Two identical bucket seats give a model airboat its working look, one for the passenger and one for the driver. Nobody sits in them; they see handling knocks, sun and spray at 0 to 45 °C.

Each seat stands on a flat top or on a small frame. Both offer four upright pegs, 3 mm across and up to 2.4 mm high, on a rectangle 22 mm across the boat by 16 mm along it. Take the centre of that rectangle as datum. The flat top has a recess there, 5.4 mm across and 0.6 mm deep, with room for the stub of a gate. The top and its pegs are ABS; the frame is glass-filled nylon. The seat is fixed for good.

Beside the front seat stand dummy levers, whose nearest face is 20.2 mm from the datum. Leave them free. Ahead of the front seat is a thumb screw, whose knob is 10 mm across and 5 mm high and comes within 14.5 mm of the datum. It must still turn and lift out. The seats should suit a boat about 480 mm long, with a rounded back and raised sides. Two go on each boat, so 6,000 a year.

ABS suits a thin black shell that is cemented in place, and 6,000 a year pays for an injection mould. The cement is a two-part epoxy, on roughened pegs: a solvent cement would hold on the ABS top but not on the nylon frame.

The bucket is 35 mm wide and 42 mm high, with a 1.5 mm wall. Its sides open upward by 2° and its back leans by 10°, so it draws straight off the core. Near the top the sides reach no more than 18.5 mm from the centre, which keeps clear of the levers. The pan ends 13.6 mm ahead of the centre, 0.9 mm short of the thumb screw's knob.

The rim falls from a half-round back along two wings to a low front lip; the parting line follows it.

Four feet, 5.4 mm across, hold the pan 2.5 mm up. Each has a 3.2 mm hole, 2.4 mm deep, that takes the full peg with 0.1 mm round it for cement. Runners join the feet fore and aft. The gate pip ends level with the feet, so its stub is trimmed to less than the recess's 0.6 mm.

The model, in CadQuery:

```python
"""Seat."""

from math import radians, tan
import cadquery as cq

WALL = 1.5
DRAFT = 1
RIB = 1
SEAT_W, SEAT_H, PAN_Z, PAN_L, SEAT_LEAN = 35, 42, 2.5, 28, 10
BUCKET_R, SEAT_TOP_R, SEAT_LIP, SEAT_WING, SEAT_WING_TOP, SEAT_HOLLOW_R = 5.5, 18, 4.5, 8, 2.5, 7
FEET_X, FEET_Y, FOOT_D = 22, 16, 5.4
PEG_L = 2.4
PEG_HOLE = 3.2
PIP_D = 2
SIDES = (-1, 1)
FAR = 130


def slope(angle):
    return tan(radians(angle))


def rounded_outline(corners):
    """A face through corners (x, y, radius); a corner with no radius stays sharp."""
    points = [c[:2] for c in corners]
    outline = cq.Sketch().polygon(points + points[:1])
    for x, y, *radius in corners:
        if radius:
            outline = outline.reset().vertices(cq.selectors.NearestToPointSelector((x, y, 0))).fillet(radius[0])
    return outline.reset()


def mirrored(half):
    """The corners of one side, followed by those of the other."""
    return half + [(-x, *rest) for x, *rest in half[::-1] if x]


def across(corners, half=FAR):
    """A side profile (y, z, radius) drawn right across the boat."""
    return cq.Workplane("YZ").placeSketch(rounded_outline(corners)).extrude(half, both=True)


def along(corners, aft, fore):
    """A cross section (x, z, radius) drawn forward from aft to fore."""
    return cq.Workplane("XZ", origin=(0, aft, 0)).placeSketch(rounded_outline(corners)).extrude(aft - fore)


SEAT_FEET = [(side * FEET_X / 2, end * FEET_Y / 2) for side in SIDES for end in SIDES]


def seat_tub(inset):
    """The bucket that a seat is trimmed from, open at the front and the top."""
    low, top, back, fore = PAN_Z + inset, SEAT_H + 10, PAN_L / 2 - inset, -PAN_L
    half = SEAT_W / 2 - inset
    return (
        across([(fore, low), (back + inset * slope(SEAT_LEAN), low), (back + (top - PAN_Z) * slope(SEAT_LEAN), top), (fore, top)])
        .intersect(along(mirrored([(half, low), (half + (top - low) * slope(2 * DRAFT), top)]), PAN_L, fore))
        .edges("not(<Y or >Z)")
        .fillet(BUCKET_R - inset)
    )


def seat_trim():
    """All that lies under the seat's rim: wings from the side, a round top from the front."""
    back = lambda z: PAN_L / 2 + (z - PAN_Z) * slope(SEAT_LEAN)
    lip, top, half = PAN_Z + SEAT_LIP, SEAT_H + 2, SEAT_W / 2 + 1.5
    return across(
        [
            (-PAN_L / 2 - 0.7, -10),
            (-PAN_L / 2 + 0.7, lip - 1, 3),
            (back(lip) - SEAT_WING, lip + 1, SEAT_HOLLOW_R),
            (back(top) - SEAT_WING_TOP, top),
            (2 * PAN_L, top),
            (2 * PAN_L, -10),
        ]
    ).intersect(along(mirrored([(half + 4, -10), (half - 0.5, SEAT_H, SEAT_TOP_R)]), 2 * PAN_L, -PAN_L))


root = PAN_Z + WALL / 2
feet = cq.Workplane("XY").pushPoints(SEAT_FEET).circle(FOOT_D / 2).extrude(root, taper=-DRAFT)
pip = cq.Workplane("XY").circle(PIP_D / 2).extrude(root, taper=-3 * DRAFT)  # gate pip
seat = seat_tub(0).union(feet).union(pip)

for side in SIDES:  # runners between the feet
    narrowing = 2 * PAN_Z * slope(DRAFT)
    runner = (
        cq.Workplane("XY", origin=(side * FEET_X / 2, 0, root - PAN_Z))
        .rect(RIB + 0.2 - narrowing, FEET_Y - narrowing)
        .workplane(offset=PAN_Z)
        .rect(RIB + 0.2, FEET_Y)
        .loft()
    )
    seat = seat.union(runner)

pegs = cq.Workplane("XY").pushPoints(SEAT_FEET).circle(PEG_HOLE / 2).extrude(PEG_L)
seat = seat.cut(seat_tub(WALL)).intersect(seat_trim()).cut(pegs)

result = seat
```
